Twenty rollers a year drive a small treadmill belt, 320 mm wide and 2 thick, which must run at 0.3 m/s when the roller turns at 220 rpm. From the roller's middle, the inner faces of two 6902 bearings (15 × 28 × 7) lie at ±190 mm; at one end a coupling hub with a D-bore of 10 × 9 mm covers 198 to 208, brings up to 5 N m, and bears 1° of tilt. A stumbling user can tread on the middle with 2,450 N, and the belt has no edge guides to keep it central.

Speed sets the diameter. At 25 mm the belt's middle layer runs on 27 mm, and 220 rpm gives 0.31 m/s.

A solid bar of C45 carries the tread: 2,450 × 387 / 4 = 237 N m, or 155 MPa. The ends then tilt by 0.33°, which the coupling bears. For the bearings it is twice too much: deep-groove ball bearings allow about 0.17°, so such a tread can dent their races. After one, slacken the belt and unscrew the roller's motor, as its worm gear or brake would hide the feel. Then turn the roller by hand, and change both bearings if it runs rough.

With no edge guides, the roller must centre the belt itself. The middle 160 mm stays cylindrical, as drawn, and each side tapers to 24.5 mm. Each journal is turned in one chucking with its half of the taper.

An 18 mm neck touches only the bearing's inner ring and keeps the full diameter 4 mm from the bearing's face. The journals are 15.01 mm, a light press, as the inner ring turns under its load. The 10 mm stub has a milled flat for the D-bore. Zinc keeps rust off the belt.

The model, in CadQuery:

```python
"""Roller. Smooth from bearing to bearing. The coupling sits on the stub at the +z end, whose flat faces +x."""

import cadquery as cq

LEAD_IN = 0.5
RING_PRESS = 0.01  # of the bearing ring that turns under its load; the other is a push fit
BEARINGS = {"6902": (15, 28, 7, 19.2), "6202": (15, 35, 11, 21.4), "6800": (10, 19, 5, 12.9)}
TRAY_W = 400
SIDE_T = 10
SIDE_X = TRAY_W / 2 - SIDE_T  # inner face
ROLLER_D = 25
ROLLER_GAP = 4
ROLLER_NECK = 18
CROWN, CROWN_FLAT = 0.5, 160  # the rollers taper by so much from a plain middle, which keeps the belt centred
STUB_D = 10
STUB_FLAT = 4
COUPLING_HUB = 10
COUPLING_GAP = 1
SHAFT_FIT = 0.02


def turned(*corners):
    """The half section of a round piece, from (diameter, z) corners."""
    return cq.Workplane("XZ").polyline([(d / 2, z) for d, z in corners]).close()


ROLLER_END, ROLLER_JOURNAL_D = SIDE_X + BEARINGS["6902"][2], BEARINGS["6902"][0] + RING_PRESS
ROLLER_HALF = [(ROLLER_D, CROWN_FLAT / 2), (ROLLER_D - CROWN, SIDE_X - ROLLER_GAP - LEAD_IN), (ROLLER_D - CROWN - 2 * LEAD_IN, SIDE_X - ROLLER_GAP), (ROLLER_NECK, SIDE_X - ROLLER_GAP), (ROLLER_NECK, SIDE_X),
               (ROLLER_JOURNAL_D, SIDE_X), (ROLLER_JOURNAL_D, ROLLER_END - LEAD_IN), (ROLLER_JOURNAL_D - 2 * LEAD_IN, ROLLER_END), (0, ROLLER_END)]
STUB_END, STUB_FLAT_FROM = ROLLER_END + COUPLING_GAP + COUPLING_HUB, ROLLER_END + COUPLING_GAP / 2
ROLLER_DRIVEN_HALF = [*ROLLER_HALF[:-1], (STUB_D - SHAFT_FIT, ROLLER_END), (STUB_D - SHAFT_FIT, STUB_END - LEAD_IN), (STUB_D - SHAFT_FIT - 2 * LEAD_IN, STUB_END), (0, STUB_END)]

roller = turned(*[(d, -z) for d, z in reversed(ROLLER_HALF)], *ROLLER_DRIVEN_HALF).revolve(360, (0, 0), (0, 1))
roller = roller.cut(
    cq.Workplane("XY", origin=(STUB_FLAT, 0, STUB_FLAT_FROM))
    .box(STUB_D, STUB_D, 2 * COUPLING_HUB, centered=(False, True, False))
)

result = roller
```
